This is the room-side half of a lock that clamps 10 to 12 mm glass: three countersunk M5 x 35 screws at (48, ±16) and (-33.5, 0) pull it with 2.9 kN each toward threads that start 16 to 18 mm beyond its gasket face (X from the cylinder's axis toward the bolt, Y up). A liner enters the glass from that face, 11 mm deep and 42 mm high inside from X -40 to 58.5, and needs something to be glued round; a profile cylinder (17 mm round, 10 mm web to X -24.5) passes through. On the other side a sheet cover, 71.8 mm high inside from X -48.9 to 64.9 with 4.9 mm curves at its ends, has its inner face 10.2 mm from the gasket face, rests on two foam pads, 8 x 1.5 mm, at (14, 26) and (32, -26), and is held by M3 x 8 dog-point screws 4.5 mm from that face, at X 50.5 above and -3 below; 30,000 a year.

Three concentrated pulls have to spread over a gasket, in a shape full of bosses, so the plate is die cast in aluminium A380, then drilled, tapped and painted.

It is a shallow D-shaped tray: a 2.2 mm floor and a rim about 2.5 mm thick and only 7 mm high, which clears the cover's end curves. Ribs 3.5 mm wide cross it at X -33.5, 42 and 54, through or beside the screws, and rise to 10.2 mm, where the cover lies on them. Countersinks 14 mm wide sink the heads 1.4 mm, which leaves 8.2 mm of thread engaged on 12 mm glass.

A hollow spigot, 9 mm tall and 41 mm high at its root, carries the liner, with screw bosses inside and a rib joining the front two. Posts stop 1 mm short of the cover for the foam pads, and lugs take blind M3 holes.

The spigot's 0.5 mm root fillet is the most stressed spot and needs a torque test.

The model, in CadQuery:

```python
"""Back plate."""

from math import radians, tan
import cadquery as cq

LENGTH, HEIGHT, SHALLOW = 115, 73, 11
EDGE = 65.5  # from the cylinder's axis to the bolt end
DRAWN = 0.6
GRUB_X = EDGE - 15
GRUB_FROM_RIM = 4.7
GRUBS = [(GRUB_X, 1), (-3, -1)]  # X and side of a cover's two screws, staggered so that it cannot rock
GRUB_THREAD = 7
GRUB_DRILLED = 7.85
FOAMS = [(14, 26), (32, -26)]
FOAM_D = 8
FOAM_ROOM = 1
BOLT_FLATS = 10.5
GUIDE_PLAY = 0.15
WALL, RIB, ROOT_R, DRAFT_OUT, DRAFT_IN = 2.5, 3.5, 0.8, 1.5, 2.5
PLATE_W = HEIGHT - 2 * DRAWN - 0.2
LUG_W = 7
LUG_L = 9.4
LUG_Y = 30
LID_T, GASKET_T, GASKET_PROUD = 3, 1.5, 1.3
GAP = 8  # between the gaskets as packed; it opens for glass of 10 to 12
FORE = 48
FORE_Y = 16
AFT = -33.5
CLAMP_HOLE = 5.5
CLAMP_SINK = 14
CLAMP_SCREWS = [(FORE, FORE_Y), (FORE, -FORE_Y), (AFT, 0)]  # M5, each close to the gasket, tightened to 4 Nm
PLATE_RIBS = (FORE - 6, FORE + 6, AFT)
PLATE_BOSS = 17
CUTOUT_FRONT = 60
CUTOUT_BACK = -41.5
CUTOUT_H = 45
CUTOUT_R = 9
SLEEVE_WALL = 1.5
SPIGOT_H, SPIGOT_R, SPIGOT_BOSSES, PLATE_FLOOR, PLATE_RIM = 9, 0.5, (8.8, 8.8, 11), 2.2, 7
LID_Z = BOLT_FLATS / 2 + GUIDE_PLAY
RIM_Z = LID_Z + LID_T
PLATE_Z = RIM_Z + 2 * GASKET_T + GAP
BACK_Z = PLATE_Z - GASKET_T + GASKET_PROUD + SHALLOW
PLATE_H = BACK_Z - DRAWN - PLATE_Z
GRUB_Z = BACK_Z - SHALLOW + GRUB_FROM_RIM - PLATE_Z
ROUND_D = 17
WEB_W = 10
PROFILE_L = 33
OPENING_PLAY = 0.3
WEB_END = ROUND_D / 2 - PROFILE_L


def level(z):
    return cq.Workplane("XY", origin=(0, 0, z))


def floor_edges(casting, z):
    return casting.faces("|Z").filter(lambda face: abs(face.Center().z - z) < 0.01).edges()


def d_shape(z, front, back, height, radius):
    """Square toward the bolt, half round at the other end."""
    centre = back + height / 2
    return (
        level(z)
        .moveTo(centre, -height / 2)
        .lineTo(front - radius, -height / 2)
        .tangentArcPoint((radius, radius))
        .lineTo(front, height / 2 - radius)
        .tangentArcPoint((-radius, radius))
        .lineTo(centre, height / 2)
        .threePointArc((back, 0), (centre, -height / 2))
        .close()
    )


def cutout(z, inset=0):
    """The sleeve's outline, or a line inside it; the notch in the glass runs on from it to the door's edge."""
    return d_shape(z, CUTOUT_FRONT - inset, CUTOUT_BACK + inset, CUTOUT_H - 2 * inset, CUTOUT_R - inset)


def plate_outline(z, inset=0):
    return d_shape(z, EDGE - 2 - inset, EDGE - LENGTH + 1.5 + inset, PLATE_W - 2 * inset, 2)


def spigot_boss(place, d):
    """A boss on a disc that sinks into the plate's floor, with its root rounded."""
    boss = (
        level(0)
        .pushPoints([place])
        .circle(d / 2 + 1)
        .extrude(1)
        .union(level(0).pushPoints([place]).circle(d / 2).extrude(-SPIGOT_H, taper=DRAFT_IN))
    )
    return floor_edges(boss, 0).filter(lambda edge: edge.radius() < d / 2 + 0.5).fillet(SPIGOT_R)


def spigot_rib():
    """The rib between the front two bosses, on a strip that sinks into the plate's floor."""
    root = RIB / 2
    tip = root - SPIGOT_H * tan(radians(DRAFT_IN))
    rib = (
        cq.Workplane("XZ")
        .polyline([
            (FORE - root - 1, 1),
            (FORE - root - 1, 0),
            (FORE - root, 0),
            (FORE - tip, -SPIGOT_H),
            (FORE + tip, -SPIGOT_H),
            (FORE + root, 0),
            (FORE + root + 1, 0),
            (FORE + root + 1, 1),
        ])
        .close()
        .extrude(FORE_Y, both=True)
    )
    return (
        rib.edges("|Y")
        .filter(lambda edge: abs(edge.Center().z) < 0.01 and abs(edge.Center().x - FORE) < root + 0.5)
        .fillet(SPIGOT_R)
    )


top = PLATE_H - PLATE_FLOOR

plate = plate_outline(0).extrude(PLATE_RIM, taper=DRAFT_OUT)
plate = plate.cut(plate_outline(PLATE_RIM, WALL).extrude(PLATE_FLOOR - PLATE_RIM, taper=DRAFT_IN))

# cross ribs; the cover lies on them
ribs = (
    level(PLATE_FLOOR)
    .pushPoints([(x, 0) for x in PLATE_RIBS])
    .rect(RIB, PLATE_W)
    .extrude(top, taper=DRAFT_IN)
    .intersect(plate_outline(PLATE_FLOOR, 1).extrude(top, taper=DRAFT_IN))
)
plate = plate.union(ribs)
plate = plate.union(
    level(PLATE_FLOOR).pushPoints(CLAMP_SCREWS).circle(PLATE_BOSS / 2).extrude(top, taper=DRAFT_IN)
)

# lugs for the cover's screws
lug = cq.Sketch().rect(LUG_W, LUG_L + 4).vertices().fillet(1).reset()
plate = plate.union(
    level(PLATE_FLOOR)
    .pushPoints([(x, side * (LUG_Y - 2)) for x, side in GRUBS])
    .placeSketch(lug)
    .extrude(top, taper=DRAFT_IN)
)

# posts for the foam pads
plate = plate.union(
    level(PLATE_FLOOR).pushPoints(FOAMS).circle(FOAM_D / 2).extrude(top - FOAM_ROOM, taper=DRAFT_IN)
)

# spigot that enters the glass
plate = plate.union(cutout(0, SLEEVE_WALL + SPIGOT_R).extrude(-SPIGOT_H, taper=DRAFT_IN))
plate = plate.cut(cutout(-SPIGOT_H, SLEEVE_WALL + WALL + 0.2).extrude(SPIGOT_H, taper=DRAFT_IN))

plate = floor_edges(plate, PLATE_FLOOR).fillet(ROOT_R)
plate = (
    floor_edges(plate, 0)
    .filter(lambda edge: abs(edge.startPoint().y) < CUTOUT_H / 2)
    .fillet(SPIGOT_R)
)

# bosses in it, and a rib between the front two
for place, d in zip(CLAMP_SCREWS, SPIGOT_BOSSES):
    plate = plate.union(spigot_boss(place, d))
plate = plate.union(spigot_rib())

# opening for the cylinder
plate = plate.cut(level(0).circle(ROUND_D / 2 + OPENING_PLAY).extrude(PLATE_H))
plate = plate.cut(
    level(0)
    .pushPoints([(WEB_END / 2, 0)])
    .slot2D(2 * OPENING_PLAY - WEB_END, WEB_W + 2 * OPENING_PLAY)
    .extrude(PLATE_H)
)

plate = (
    plate.copyWorkplane(level(PLATE_H))
    .pushPoints(CLAMP_SCREWS)
    .cskHole(CLAMP_HOLE, CLAMP_SINK, 90)
)

# M3, blind, with the room that a twist drill leaves
grub_hole = (
    cq.Workplane("XY")
    .polyline([
        (0, 0),
        (1.5, 0),
        (1.5, -GRUB_THREAD),
        (1.25, -GRUB_THREAD),
        (1.25, -GRUB_DRILLED),
        (0, -GRUB_DRILLED - 1.25 / tan(radians(59))),
    ])
    .close()
    .revolve(360, (0, 0, 0), (0, 1, 0))
)
for x, side in GRUBS:
    plate = plate.cut(
        grub_hole.rotate((0, 0, 0), (0, 0, 1), 90 - 90 * side).translate((x, side * HEIGHT / 2, GRUB_Z))
    )

result = plate
```
